The end of a clamp's screw needs a swivelling foot that presses on steel tube without turning on it.

Use the centre of the screw's ball as datum. The ball is 7.5 across, in hardened steel. Above it is a 5 mm neck that starts to widen 5 above the centre, so stay below that. The foot must tilt 10 degrees each way and lie flat by itself. It must not drop off when the clamp is opened and the foot hangs free.

It pushes with up to 1,500 N on square tube 25 wide, with corners of about 2 mm radius. The joint runs dry, because oil collects spatter. 12,000 a year.

Retention decides the material: the foot has to be closed over the ball after it is fitted, so it is soft C10C steel. It is cold formed with an open socket, nickel plated, and then its lip is squeezed in to 6.8 over the 7.5 ball.

The ball sits in a 90 degree cone, touching on a ring of 2.65 radius. This small radius keeps friction low, so the foot stays still while the screw turns. The flat floor below stays 0.25 clear of the ball.

The face is 24 across, nearly the tube's width. At 1,500 N that is about 4 MPa, too little to mark the tube. The top ends 3.5 above the ball's centre, and the 6.8 opening leaves the 5 mm neck room for its 10 degrees. A thin 2.5 rim under a conical hub puts the metal round the socket. Outer corners are R1.

The model, in OpenSCAD:

```openscad
// Pad. As closed over the screw's ball.
// Z = 0 is the face that presses on the tube; the ball's centre, the brief's datum, lies at BALL_Z above it.

$fn = 96;
eps = 0.01;

EDGE = 0.5;
BALL_D = 7.5;
BALL_Z = 6.5;
PAD_D = 24;
PAD_RIM = 2.5;
PAD_H = 10;
CONE_D = 15.5;
CONE_TOP_D = 11;
CONE_FROM = 3;
SOCKET_D = BALL_D + 0.2;
SOCKET_FLOOR = 2.5;
LIP_D = 6.8;
SEAT_APEX = BALL_Z - BALL_D / 2 / sin(45);  // the ball bears in a 90 degree cone

module fillet(r) {
    offset(r = -r) offset(delta = r)      // inner corners
        offset(r = r) offset(delta = -r)  // outer corners
            children();
}

// Runs past the axis, so that only the corners outside it are rounded
module outline() {
    fillet(2 * EDGE)
        polygon([
            [-4 * EDGE, 0],
            [PAD_D / 2, 0],
            [PAD_D / 2, PAD_RIM],
            [CONE_D / 2, CONE_FROM],
            [CONE_TOP_D / 2, PAD_H],
            [-4 * EDGE, PAD_H]
        ]);
}

module socket() {
    polygon([
        [-eps, SOCKET_FLOOR],
        [SOCKET_FLOOR - SEAT_APEX, SOCKET_FLOOR],
        [SOCKET_D / 2, SEAT_APEX + SOCKET_D / 2],
        [SOCKET_D / 2, BALL_Z + 1],
        [LIP_D / 2, BALL_Z + 2],
        [LIP_D / 2, PAD_H + eps],
        [-eps, PAD_H + eps]
    ]);
}

module section() {
    difference() {
        intersection() {
            outline();
            translate([0, -1]) square([PAD_D, PAD_H + 2]);
        }
        socket();
    }
}

rotate_extrude() section();
```
